An oven door of painted mild steel turns on two upright pins, each 5 mm in diameter. This part joins the door to one pin.

From the pin's axis, the door's flat side face is 5.1 mm away, and it ends 10 mm behind the axis. The cabinet's half of the hinge has a knuckle above and one below, with 40.4 mm between them. Its flat part lies on the same side of the axis as the door's face, and its far surface is 4.6 mm out; the door must not rub on it. Between the knuckles this flat part is cut away to 13 mm behind the axis, which makes room for the joint. The door swings 180 degrees.

Each hinge sees up to 170 N sideways when someone leans on the open door. The joint to the door is permanent and gets painted with it. Yearly need: 800.

Because it becomes part of a mild steel door, I make it from the same DC01, weld it on and coat it together with the door. The bore is plugged for painting, since 0.1 mm of paint on its wall would take up all of the pin's 0.2 mm of play. It is a strip with one edge curled to a 5.2 mm bore.

The thickness follows from the clearances. Sheet of 2.5 mm round that bore puts the strip's outer face 5.1 mm from the axis, on the door's side. The cabinet's half ends at 4.6 mm, so the door passes it with 0.5 mm to spare.

The strip is 40 mm high, which leaves 0.4 mm between the knuckles, and 10 mm wide, to the door's rear edge. Even with the whole load at that edge, bending is 170 × 10 / (40 × 2.5² / 6) = 41 MPa. The curl runs through 290 degrees; the opening left beside the strip is under 1 mm, too narrow for the pin to escape. The free corners are rounded to 3 mm.

The model, in OpenSCAD:

```openscad
// Door leaf.

$fn = 96;

LEAF_H = 80;
KNUCKLE_BORE = 5.2;
CURL = 290;
DOOR_LEAF = [2.5, 10, LEAF_H / 2];  // thickness, width, height; thick enough for the door to clear the cabinet's half of the hinge
CORNER_R = 3;
eps = 0.01;

module flap(width, height) {
    hull() {
        translate([-eps, -height / 2])
            square([width - CORNER_R + eps, height]);
        for (side = [-1, 1])
            translate([width - CORNER_R, side * (height / 2 - CORNER_R)])
                circle(CORNER_R);
    }
}

module make_leaf(t, width, height) {  // origin in the middle of the hinge pin
    outside = KNUCKLE_BORE / 2 + t;
    union() {
        translate([0, outside, 0])
            rotate([90, 0, 0])
                linear_extrude(t)
                    flap(width, height);
        rotate([0, 0, 90])
            rotate_extrude(angle = CURL)
                translate([KNUCKLE_BORE / 2, -height / 2])
                    square([t, height]);
    }
}

make_leaf(DOOR_LEAF[0], DOOR_LEAF[1], DOOR_LEAF[2]);
```
